- Job: floor of a shaking incubator's plinth; it carries the machinery.
- Fits inside a steel skirt, 924 × 654 mm inside, corner radius 32. The skirt is a strip, drawn shut round the plate before its seam is welded.
- Positions from the centre (x right, y forward, mm):
  - M12 foot studs pass through at (±427, ±285). They screw into tapped bosses, 32 mm across and 33 mm high, welded underneath.
  - Castors, M6: ±23 about (±320, ±245).
  - Drive, M10: (−230, 188), (160, 188), (±65, −188).
  - Motor, M8: x −365 and −295, y ±188.
  - Two 40 mm box members, welded on top along y ±188 from x −400 to 172, carry the drive and the motor, whose bolts pass through them.
  - Compressor, M6: x 253 and 377, y −145 and 65.
  - Pedal brackets, M6: x −416.5 and −30.5, y 224 and 246.
  - Condenser, M6: (230, 178), (370, 178).
  - Pipe brackets, M6: (200, −86), (200, −246).
- A curved 14 mm hose crosses at x 0, y −244 to −270.
- An 8 mm thick pedal arm dips through the front edge at x 0, back to y 311.
- Load: about 620 N a foot, swinging by 480 N.
- 300 a year.

Most of this piece is a hole pattern that has to agree with eight neighbours, so one flat plate cut in one program suits it best. It is S235 steel, laser-cut, then drilled and tapped, and it welds readily to the skirt.

The plate is 8 mm thick so that it can carry its own threads. The 28 M6 holes get 1.3 diameters of thread, and no nuts are needed underneath, where the floor is close. The M10 drive bolts get 0.8 diameters.

The foot studs pass through 14 mm holes with 1 mm to spare all round.

The hose gets a slot of 24 × 66 mm, longer than the hose needs, so that it can be threaded through on its bend. The pedal arm gets a notch in the front edge, 16 mm wide and 25 mm deep, which leaves 4 mm on each side of the arm and about 9 mm behind it.

The outline fills the skirt, so the weld can run along its whole edge.

CAD program (FreeCAD, mm):

```python
"""Base."""

import FreeCAD as App
import Part
from FreeCAD import Vector


def grid(us, vs, centre=(0, 0)):
    return [(centre[0] + u, centre[1] + v) for v in vs for u in us]


def corners(u, v, centre=(0, 0)):
    return grid((-u, u), (-v, v), centre)


def row(count, pitch):
    return [(k - (count - 1) / 2) * pitch for k in range(count)]


PLINTH_W = 930
PLINTH_D = 660
PLINTH_R = 35
PLINTH_T = 3
BASE_Z, BASE_T = 72, 8
BASE_TOP = BASE_Z + BASE_T
MEMBER_Y = 188
FEET = corners(427, 285)
CASTERS, CASTER_HOLES = corners(320, 245), corners(23, 23)
GRILLE_AT = (300, 158)
DRAIN = (0, -248)
DRIVE_Y = 85
CRANK_R = 130
DRIVE_BOLTS = grid((-230, 160), (MEMBER_Y,)) + grid((-65, 65), (-MEMBER_Y,))
MOTOR_AT = (-330, DRIVE_Y - CRANK_R)
MOTOR_BOLTS = corners(35, MEMBER_Y, (MOTOR_AT[0], 0))
COIL_PITCH = 40
COIL_X = 120
TAIL = 100
COIL_Z = row(4, COIL_PITCH)
SHROUD_Z = -85
SHROUD_FOOT = -95
SHROUD_HOLES = (-70, 70)
CONDENSER = Vector(GRILLE_AT[0], 261, BASE_TOP - SHROUD_Z)
HOT_OUT = CONDENSER + Vector(-COIL_X, -TAIL, COIL_Z[0])
COMPRESSOR, COMPRESSOR_HOLES = Vector(315, -40, BASE_TOP), corners(62, 105)
FOLD_X = [HOT_OUT.x + 20 * k for k in range(3)]
SADDLES, SADDLE_HOLE = grid((FOLD_X[1],), (-70, -230)), (0, -16)  # the pipe brackets, and the screw hole in each
PIVOT = (235, 189)
ARM_T = 8
LIFT_X = -447
BRACKETS, BRACKET_HOLES = [(LIFT_X + 6.5, 1), (-6.5, -1)], grid((24,), (-11, 11))


def holes(d, points, reach=10):
    return [Part.makeCylinder(d / 2, 2 * reach, Vector(x, y, -reach)) for x, y in points]


def plate(size, r, t, z=0, centre=(0, 0)):
    corner = Vector(centre[0] - size[0] / 2, centre[1] - size[1] / 2, z)
    box = Part.makeBox(size[0], size[1], t, corner)
    return box.makeFillet(r, [e for e in box.Edges if e.BoundBox.ZLength > t / 2])


def windows(size, points, r=2, reach=10):
    return [plate(size, r, 2 * reach, -reach, point) for point in points]


def shifted(points, by, flip=1):
    return [(by[0] + flip * u, by[1] + v) for u, v in points]


CASTER_SCREWS = [q for c in CASTERS for q in shifted(CASTER_HOLES, c)]
BRACKET_SCREWS = [q for x, way in BRACKETS for q in shifted(BRACKET_HOLES, (x, PIVOT[0]), way)]
COMPRESSOR_BOLTS = shifted(COMPRESSOR_HOLES, (COMPRESSOR.x, COMPRESSOR.y))
CONDENSER_SCREWS = grid(SHROUD_HOLES, (SHROUD_FOOT + 12,), (CONDENSER.x, CONDENSER.y))
SADDLE_SCREWS = shifted(SADDLES, SADDLE_HOLE)
BASE_SIZE = (PLINTH_W - 2 * PLINTH_T, PLINTH_D - 2 * PLINTH_T)

cuts = holes(14, FEET)
cuts += holes(10, DRIVE_BOLTS)
cuts += holes(8, MOTOR_BOLTS)
cuts += holes(6, CASTER_SCREWS + BRACKET_SCREWS + COMPRESSOR_BOLTS + CONDENSER_SCREWS + SADDLE_SCREWS)
cuts += windows((24, 66), [(DRAIN[0], DRAIN[1] - 18)], 10)
cuts += windows((ARM_T + 8, 50), [(0, BASE_SIZE[1] / 2)], 4)

result = plate(BASE_SIZE, PLINTH_R - PLINTH_T, BASE_T).cut(cuts)
Part.show(result)
```
